- Fixes the stationary post of a camera turntable to a robot's frame. One per robot, 150 a year.
- Datum: turning axis, and the plane of the four pillar shoulders below (mm).
- Pillars: Ø20 at (±70, ±30), each with a spigot Ø11.9 × 2.5 and an M6 thread. Their spacing varies slightly.
- Post above: flange Ø53.9 × 6 with four M5 threads on Ø44, and a Ø20 tail that continues down.
- A turning collar, Ø84, has its underside 11 above the datum; above it a 120 mm square housing turns, 26 above the datum.
- The pillar screws must be reachable from above with the housing square to the frame.
- Load: 150 N applied 298 above the datum, a moment of 45 N m.
- Rain and dust.

There are only 11 mm under the collar, so the foot is a flat plate with a low boss, milled from 6061 in two holdings. The plate is 160 × 90 × 6 mm; the Ø80 boss is 10 mm high and leaves 1 mm to the collar.

The post's flange sinks into a Ø54 pocket 6 mm deep. Four countersunk M5 screws come up through the remaining 4 mm, flush underneath. A Ø22 hole passes the tail.

Four tight spigot seats would fight over the pillars' spacing. One round Ø12 seat places the foot, one slot along x stops it turning, and the other two are Ø13. All are 3 mm deep, so the foot rests on the shoulders.

The moment puts 45 / 0.06 / 2 = 375 N on each M6 screw. Over 30 mm of lever and a strip 45 × 6 mm, that bends the plate to 42 N/mm², well below 6061-T6's yield.

CAD program (build123d, mm):

```python
"""Pan foot."""

import math
from functools import cache
from build123d import *

PILLAR_D = 20
PILLAR_SPIGOT = (12, 2.5)
PILLAR_SEAT_DEPTH, PILLAR_SEAT_PLAY = 3, 1
FOOT = (160, 90, 14)
FOOT_RIM_T = 6
FOOT_BOSS = (80, 10)
FOOT_BOLTS = [(x, y) for x in (-70, 70) for y in (-30, 30)]  # beside the housing, where a straight driver reaches them
POST_FLANGE_D = 54
POST_FLANGE_T = 6
POST_PCD = 44
CLEAR = {2: 2.4, 2.5: 2.9, 3: 3.4, 4: 4.5, 5: 5.5, 6: 6.6, 8: 9}
HEADS = {"ISO4762": {2: (3.8, 2, 1.5), 2.5: (4.5, 2.5, 2), 3: (5.5, 3, 2.5), 4: (7, 4, 3), 5: (8.5, 5, 4), 6: (10, 6, 5), 8: (13, 8, 6)},
         "ISO7380": {3: (5.7, 1.65, 2), 4: (7.6, 2.2, 2.5), 5: (9.5, 2.75, 3), 6: (10.5, 3.3, 4), 8: (14, 4.4, 5)},
         "ISO10642": {3: (6.72, 1.86, 2), 4: (8.96, 2.48, 2.5), 5: (11.2, 3.1, 3)}, "ISO4026": {3: (3, 0, 1.5), 4: (4, 0, 2)}}
DOWN, UP = (Align.CENTER, Align.CENTER, Align.MAX), (Align.CENTER, Align.CENTER, Align.MIN)


def sin(angle):
    return math.sin(math.radians(angle))


def cos(angle):
    return math.cos(math.radians(angle))


def circle_of(pcd, count, start=45):
    return [(pcd / 2 * cos(start + k * 360 / count), pcd / 2 * sin(start + k * 360 / count)) for k in range(count)]


def level(z, way=1):
    """A level plane that looks up (1) or down (-1); x stays x."""
    return Plane((0, 0, z), x_dir=(1, 0, 0), z_dir=(0, 0, way))


def rounded(size, plane=Plane.XY, at=(0, 0), inset=0):
    """A rectangle (width, height, corner radius)."""
    with BuildSketch(plane) as sketch:
        with Locations(at):
            RectangleRounded(size[0] - 2 * inset, size[1] - 2 * inset, max(size[2] - inset, 2))
    return sketch.sketch


def holes(plane, points, d, depth):
    with Locations(plane), Locations(*points):
        Cylinder(d / 2, depth, align=DOWN, mode=Mode.SUBTRACT)


POST_SCREWS = circle_of(POST_PCD, 4)


def foot_seats():
    """A round seat places the foot on the pillars and a slot clocks it; the other two spigots have play."""
    d = PILLAR_SPIGOT[0]
    with BuildSketch() as seats:
        with Locations(FOOT_BOLTS[0]):
            Circle(d / 2)
        with Locations(FOOT_BOLTS[2]):
            SlotCenterToCenter(PILLAR_SEAT_PLAY, d)
        with Locations(*FOOT_BOLTS[1::2]):
            Circle((d + PILLAR_SEAT_PLAY) / 2)
    return seats.sketch


@cache
def make_pan_foot():
    with BuildPart() as foot:
        extrude(rounded(FOOT), amount=FOOT_RIM_T)
        Cylinder(FOOT_BOSS[0] / 2, FOOT_BOSS[1], align=UP)
        holes(level(FOOT_BOSS[1]), [(0, 0)], POST_FLANGE_D, POST_FLANGE_T)
        holes(level(FOOT_BOSS[1]), [(0, 0)], PILLAR_D + 2, FOOT_BOSS[1])
        holes(level(FOOT_RIM_T), FOOT_BOLTS, CLEAR[6], FOOT_RIM_T)
        extrude(foot_seats(), amount=PILLAR_SEAT_DEPTH, mode=Mode.SUBTRACT)
        with Locations(level(0, -1)), Locations(*POST_SCREWS):
            CounterSinkHole(CLEAR[5] / 2, HEADS["ISO10642"][5][0] / 2, counter_sink_angle=90)
    return foot.part


result = make_pan_foot()
```
